The pusher blade of a small robot hangs from two hinges on the hull's flat front wall. Each hinge pin is held at its inboard end by a stout lug. The part wanted here supports the pin's outboard end.

- Pin: a shoulder screw, 15.96 mm diameter, lying across the robot, 23 mm ahead of the wall. It is put in from outboard, through this part, and its 24 mm head stays outside.
- The blade's arm swings next to this part's inboard face. The back of the blade passes 29 mm from the pin's axis.
- Load: up to 2.9 kN forward at the pin when the blade's corner hits a pier. Assume this part takes it all.
- The pin's two supports are fixed separately, so expect small errors in line.
- The wall is 4 mm stainless 304. A 6 mm rib is welded across its back, from 4 to 10 mm below the pin's axis. Slurry, 600 pieces a year.

This is a flat lug standing on edge, laser-cut from 6 mm stainless 304 and welded to the wall.

The round nose has a 17 mm radius about the pin, well inside the 29 mm that the blade leaves. Across the eye that leaves (34 - 16.5) × 6 = 105 mm², so 2.9 kN gives 28 MPa. The wall behind is thinner than the lug and is the weaker place. I therefore spread the load: the foot runs down to 34 mm below the pin, which makes it 51 mm high, and a sloping edge joins it to the nose. The foot crosses the rib behind the wall, which stiffens the sheet where the pin pulls; the bare sheet would come close to yielding.

The eye is drilled to 16.5 mm. The half millimetre over the pin lets the screw pass even when the two lugs are slightly out of line. The inboard lug already fixes the pin's position, so this one only needs to support it when it bends.

CAD program (build123d, mm):

```python
"""Outer lug."""

from build123d import *

NOSE_X = 377
HINGE_X = 400
LUG_T = 6
LUG_R = 17
PIN_D = 16
OUTER_EYE = PIN_D + 0.5


def lug_outline(out, radius, below, hole):
    """A round-nosed lug whose foot lies out behind its hole."""
    with BuildSketch() as outline:
        with BuildLine():
            nose = CenterArc((0, 0), radius, -60 if below > radius else -90, 150 if below > radius else 180)
            Polyline(nose @ 1, (-out, radius), (-out, -below), nose @ 0)
        make_face()
        Circle(hole / 2, mode=Mode.SUBTRACT)
    return outline.sketch


eye = OUTER_EYE
thickness = LUG_T

with BuildPart() as part:
    extrude(lug_outline(HINGE_X - NOSE_X, LUG_R, 2 * LUG_R, eye), thickness, dir=(0, 0, 1))

result = part.part
```
